A swinging arm holds up the outer end of a panel saw's outrigger. This part slides in the arm, so that the reach can follow the carriage. Distances run inward from the axis of the upright prop at its outer end.

- The prop screws into a round bush, 30 mm in diameter and 120 mm long.
- Flanged acetal rollers guide the slide above and below. Their treads are 120 mm apart, with 40.6 mm between flanges.
- At full reach the outermost lower roller is at 1,050 mm, and the upper roller that holds the tail down is at 1,450 mm.
- On top stand a stop plate 30 mm wide, at 44 to 52 mm, and a rubber buffer on an M8 screw, at 1,548 mm.
- Load: 650 N downward at the prop. The overhang may sag by about 1 mm.
- Dusty indoor shop; 300 a year.

The slide is a beam with 1,050 mm of overhang, so I use the full 120 mm between the rollers as its depth. A rectangular steel tube of 40 x 120 x 3 mm has 0.3 mm of play at each flange by its nominal size, but none between the treads. Rolled tube can be almost 1 mm over in depth and 0.5 mm in width, and the powder coat adds about 0.15 mm, so between fixed treads the slide can jam. I therefore ask the arm's designer for upright slots for the bolts of the upper rollers, with 1.5 mm of travel each way, so that these can be set down on the coated tube, and for 41 mm between the flanges of all the rollers. The opening in the arm's end cover leaves only 1 mm above a tube of nominal depth, so I ask for 2 mm more at its top. The moment is 650 N x 1.05 m = 680 Nm, and 680 Nm / 24,700 mm³ = 28 MPa. The overhang itself bends 0.81 mm, but the 400 mm between the two rollers bends too and tips it down by another 0.31 mm. The prop therefore sags 1.1 mm. With a 2.5 mm wall it would sag 1.3 mm, which is 0.3 mm too much. The model below shows only the slide, so the arm's slots, wider rollers and taller opening aren't in it.

S235 tube only needs sawing and drilling, and bush and stop plate can be welded to it. The 30 mm hole goes through top and bottom, so the bush is held in both walls and the prop can't rock in one thin sheet. With corners of 6 mm radius, which are usual for a 3 mm wall, the top has 28 mm of flat for the stop plate; the weld fills the 0.1 mm under the plate's edges.

The tube is 1,600 mm long. That leaves 32 mm outside the prop's axis and 20 mm behind the buffer's screw, whose 9 mm hole is in the top wall only. The tube is powder-coated after welding. The ribbed insert that closes its outer end must be the one for a 3 mm wall.

CAD program (OpenSCAD, mm):

```openscad
// Arm slide. z runs inward from the tube's outer end, and the prop's axis is at z = 32; y points up.
// SLIDE_Y and PROP_Y are the places of that end and that axis in the saw.

$fn = 96;

SLIDE_W = 40;
SLIDE_H = 120;
SLIDE_Y = -1584;
SLIDE_L = 1600;
SLIDE_T = 3;
PROP_Y = -1552;
TAIL_STOP = SLIDE_L - 20;
BACK = [-90, 0, 0];
FRONT = [90, 0, 0];
eps = 0.01;

module drill(point, way, d, depth) {
    translate(point)
        rotate(way)
            translate([0, 0, -eps])
                cylinder(d = d, h = depth + 2 * eps);
}

module rounded_rectangle(w, h, r) {
    offset(r = r)
        square([w - 2 * r, h - 2 * r], center = true);
}

// Feature: rectangular tube along z.
module box_tube(w, h, wall, length, r) {
    linear_extrude(height = length)
        difference() {
            rounded_rectangle(w, h, r);
            rounded_rectangle(w - 2 * wall, h - 2 * wall, r - wall);
        }
}

module arm_slide() {
    difference() {
        box_tube(SLIDE_W, SLIDE_H, SLIDE_T, SLIDE_L, 6);
        drill([0, -SLIDE_H / 2, PROP_Y - SLIDE_Y], BACK, 30, SLIDE_H);
        drill([0, SLIDE_H / 2, TAIL_STOP], FRONT, 9, SLIDE_T);
    }
}

arm_slide();
```
